Between the wide base of a lobby robot and its narrower body sits this visible cover, which carries no load but must look seamless. From the floor under the wheel axle (y to the rear, z up), the base below is a rounded square of about 530 x 538 mm; a scanner looks out over it up to z 246, but behind about y 70 the base rises to z 245.5. A steel plate of 508 x 516 mm, its corners rounded to 123 mm and its sides bowed to a radius of 883 mm, lies inside at z 250 to 253. The cover rests on a support at z 431 with M4 threads at (±166, -78), (±166, -102) and (±85, -156). The body above starts at z 434.5 and is 436 mm wide, from y -183 to 100; its front apron, 400 mm wide with its inner face at y -180, hangs down to z 361, at its sides 351. Cables and two 30 mm square uprights at (±75, 67) pass through, and the cover is lowered over them. Yearly need: 200.

The shape has to shrink from the base's outline to the body's within 188 mm of height, in one smooth skin. Vacuum-formed ABS, 3 mm thick, does that with one tool at this volume. The hood narrows upward from 528 to 440 mm wide, so it leaves the tool freely. The fullness behind is 3.3 in the rows at z 246 and 270, so that its inside passes the steel plate's rear corners with 2 mm to spare. At 3.2 only 0.3 mm would be left, less than a formed cover of this size varies. In front it draws back to y -176 by z 366, which lets the apron hang before it. But the apron's lower edge reaches further down, near x ±150 to z 355. The front y in the row at z 346 is therefore -187, which keeps the hood 0.9 mm behind the apron there. At -189 the gap would be only 0.1 mm, and the two would rub.

The top is flat, with a 6 mm edge radius, and lies on the support. The router cuts one opening in it, 300 mm wide, from y -135 to 86. That passes the uprights, whose rear faces stand at y 82, with 4 mm to spare, and leaves the middle free for cables. Six 4.5 mm holes match the threads. The lower edge stops at z 246, clear of the scanner's view. It is painted white.

The model, in CadQuery:

```python
"""Hood."""

import math
import cadquery as cq

SHELL = 3  # wall after forming
SLIT_Z1 = 246
HOOD_TOP, HOOD_R = 434, 6
# The fullness behind in the two lowest rows clears the steel plate's corners by 2; the front y at z 346 clears the apron's edge by 0.9.
HOOD_ROWS = [  # z, half width, front y, rear y, y of the widest line, fullness in front and behind
    (246, 264, -268, 267, 0, 3.2, 3.3), (270, 261, -262, 259, -3, 3.3, 3.3), (300, 255, -245, 241, -10, 3.7, 3.1),
    (326, 249, -216, 218, -20, 4.6, 3.1), (346, 244, -187, 199, -28, 5.8, 3), (366, 239, -176, 177, -36, 6.8, 3),
    (390, 232, -174, 157, -42, 7.6, 3), (434, 220, -170, 112, -55, 9, 3)]
HOOD_OPENING = (150, -135, 86)  # half width, front and rear y
FRONT_Y = -183
SIDE_X = 218
BLOCK_LONG = 32
ANGLE_FOOT = 26
ANGLE_PITCH = 12
ANGLE_T = 2
SIDE_ANGLE_Y = -90
CAMERA_FOOT_X = 85
PLATE_X = SIDE_X - SHELL - BLOCK_LONG
CLEAR = {3: 3.4, 4: 4.5, 5: 5.5, 6: 6.6, 8: 9}


def oval(turn, a, b, n):
    """A point of a rounded square: n = 2 is an ellipse, 9 nearly a rectangle."""
    c, s = math.cos(turn), math.sin(turn)
    r = (abs(c) ** n + abs(s) ** n) ** (-1 / n)
    return cq.Vector(a * r * c, b * r * s, 0)


def blend(rows, x):
    """The row at x, on curves that pass through the given rows without overshooting them."""
    rates = [[(v - u) / (b[0] - a[0]) for u, v in zip(a, b)] for a, b in zip(rows, rows[1:])]
    slopes = [rates[0], *([2 * p * q / (p + q) if p * q > 0 else 0 for p, q in zip(a, b)] for a, b in zip(rates, rates[1:])), rates[-1]]
    if not rows[0][0] < x < rows[-1][0]:
        k = 0 if x <= rows[0][0] else -1
        return [v + s * (x - rows[k][0]) for v, s in zip(rows[k], slopes[k])]
    k = max(i for i, row in enumerate(rows) if row[0] <= x)
    h = rows[k + 1][0] - rows[k][0]
    t = (x - rows[k][0]) / h
    return [(1 + 2 * t) * (1 - t) ** 2 * a + t * (1 - t) ** 2 * h * p + t * t * (3 - 2 * t) * b + t * t * (t - 1) * h * q
            for a, b, p, q in zip(rows[k], rows[k + 1], slopes[k], slopes[k + 1])]


def hood_skin(turn, z):
    """A point of the hood, and the way out from it."""
    def point(t, h):
        _, a, front, rear, mid, n_front, n_rear = blend(HOOD_ROWS, h)
        return oval(t, a, *((rear - mid, n_rear) if math.sin(t) > 0 else (mid - front, n_front))) + cq.Vector(0, mid, h)

    return point(turn, z), (point(turn + 0.01, z) - point(turn - 0.01, z)).cross(point(turn, z + 2) - point(turn, z - 2)).normalized()


def hood_rib(turn, wall, past):
    """The hood's profile at one place of its round: up the wall, then over the rounded edge to the flat top."""
    low, high = SLIT_Z1, HOOD_TOP
    for _ in range(4):
        low, high = SLIT_Z1 - past + wall * hood_skin(turn, low)[1].z, HOOD_TOP - HOOD_R + HOOD_R * hood_skin(turn, high)[1].z
    skin = [hood_skin(turn, low + (high - low) * k / 18) for k in range(19)]
    point, out = skin[-1]
    edge = [point - out * HOOD_R + (out * (4 - k) + cq.Vector(0, 0, k)).normalized() * (HOOD_R - wall) for k in range(1, 5)]
    rib = [p - n * wall for p, n in skin] + edge
    rib[0].z, rib[-1].z = SLIT_Z1 - past, HOOD_TOP - wall
    return rib


def hood_body(wall=0, past=0):
    ribs = [hood_rib(2 * math.pi * k / 64, wall, past) for k in range(64)]
    rings = [cq.Wire.assembleEdges([cq.Edge.makeSpline(list(ring), periodic=True, parameters=list(range(65)))])
             for ring in zip(*ribs)]
    sides = [face for part in (rings[:19], rings[18:])
             for face in cq.Solid.makeLoft(part).Faces() if face.geomType() != "PLANE"]
    ends = [cq.Face.makeFromWires(ring) for ring in (rings[0], rings[-1])]
    return cq.Solid.makeSolid(cq.Shell.makeShell(sides + ends))


SIDE_ANGLES = [cq.Plane((s * PLATE_X, SIDE_ANGLE_Y, HOOD_TOP), (0, -s, 0), (0, 0, 1)) for s in (-1, 1)]  # y points out
ANGLE_SCREWS = [(s * ANGLE_PITCH, 9 - ANGLE_FOOT) for s in (-1, 1)]
CAMERA_Y = FRONT_Y + SHELL + BLOCK_LONG + ANGLE_T
CAMERA_SCREWS = [(s * CAMERA_FOOT_X, CAMERA_Y - 10) for s in (-1, 1)]
HOOD_SCREWS = [p.toWorldCoords(q).toTuple()[:2] for p in SIDE_ANGLES for q in ANGLE_SCREWS] + CAMERA_SCREWS


def hood_opening():
    half, front, rear = HOOD_OPENING
    return (
        cq.Workplane("XY", origin=(0, front, HOOD_TOP - 5))
        .box(2 * half, rear - front, 10, centered=(True, False, False))
        .edges("|Z and <Y").fillet(12)
        .edges("|Z and >Y").fillet(50)
    )


screw_holes = (
    cq.Workplane("XY", origin=(0, 0, HOOD_TOP + 1))
    .pushPoints(HOOD_SCREWS)
    .circle(CLEAR[4] / 2)
    .extrude(-5)
)

hood = (
    cq.Workplane(obj=hood_body())
    .cut(cq.Workplane(obj=hood_body(SHELL, 1)))
    .cut(hood_opening())
    .cut(screw_holes)
)

result = hood
```
